The vacuum gripper hangs from the gantry's ram by this plate. Any gripper must fit any ram, and come back to the same angle.

The ram's flange is 160 mm square with 8 mm corner radii. From its centre, it has M12 threads at x and y = ±36 mm, and two 8 mm dowels at x = ±40 mm, y = 0, which stand out 12.7 mm. Their spacing and that of your holes can differ by ±0.12 mm.

Below, two upright steel cheeks are welded on, 112 mm long in y, with inner faces at x = ±60.5 mm. A steel web, welded on too, closes their ends at y = -56 mm. The gripper's end cups are 1,155 mm from the centre, and should not swing by more than 1 mm.

A short, heavy panel hangs off-centre and brings 700 N m about the x axis. The plate may not stand out past the flange. We need 60 a year.

Two round holes would jam on the dowels, since the spacing varies by ±0.12 mm. So one dowel has a reamed 8 mm hole, and the other a slot that points at it, 8.04 mm wide with 2 mm between its centres. The slot takes ±1 mm of spacing but still fixes the angle: milled to ±0.02 mm, it has at most 0.06 mm of play over 80 mm, or 0.9 mm at the end cups.

The four bolt holes are 13.5 mm, so the screws never fight the dowels.

The 700 N m pulls two bolts, 72 mm from the other pair, with 4.9 kN each. A cheek stands 24.5 mm beside each bolt. On a strip 50 mm wide, 12.7 mm plate then sees about 90 MPa, which S235 bears.

The 160 mm blank is plasma-cut, and the cheeks and web are welded on. Only then are holes and slot cut, in one set-up on the mill, which keeps their spacing. The welds run about 15 mm from the slot, and their shrinkage could pull a finished one out of its ±0.02 mm.

CAD program (build123d, mm):

```python
"""Adapter plate."""

from functools import cache
from build123d import *

T12 = 12.7
CLEAR = {4: 4.5, 5: 5.5, 6: 6.6, 8: 9, 10: 11, 12: 13.5, 16: 17.5, 20: 22}
RAM_W = 160
RAM_R = 8
ADAPTER_BOLTS = [(x, y) for x in (-36, 36) for y in (-36, 36)]
PX = (1, 0, 0)
PY = (0, 1, 0)
PZ = (0, 0, 1)
CUT = Mode.SUBTRACT
ON_BASE = (Align.CENTER, Align.CENTER, Align.MIN)


def place(at, z=PZ, x=None):
    return Location(Plane(at, x_dir=x or (PX if abs(z[0]) < 0.9 else PY), z_dir=z))


def at_z(points, z):
    return [(x, y, z) for x, y in points]


def bosses(points, way, d, length, mode=Mode.ADD):
    with Locations(*[place(p, way) for p in points]):
        Cylinder(d / 2, length, align=ON_BASE, mode=mode)


def holes(points, way, d, depth):
    bosses(points, way, d, depth, CUT)


ADAPTER_DOWELS, ADAPTER_DOWEL_D = [(-40, 0), (40, 0)], 8
DOWEL_SLOT_L, DOWEL_SLOT_W = 2, ADAPTER_DOWEL_D + 0.04  # between its centres, and across


@cache
def make_adapter_plate():
    """The first dowel locates it in a reamed hole; the second only clocks it, in a slot that points at the first."""
    with BuildPart() as p:
        with BuildSketch():
            RectangleRounded(RAM_W, RAM_W, RAM_R)
            with Locations(ADAPTER_DOWELS[1]):
                SlotCenterToCenter(DOWEL_SLOT_L, DOWEL_SLOT_W, mode=CUT)
        extrude(amount=T12)
        holes(at_z(ADAPTER_BOLTS, 0), PZ, CLEAR[12], T12)
        holes(at_z(ADAPTER_DOWELS[:1], 0), PZ, ADAPTER_DOWEL_D, T12)
    return p.part


result = make_adapter_plate()
```
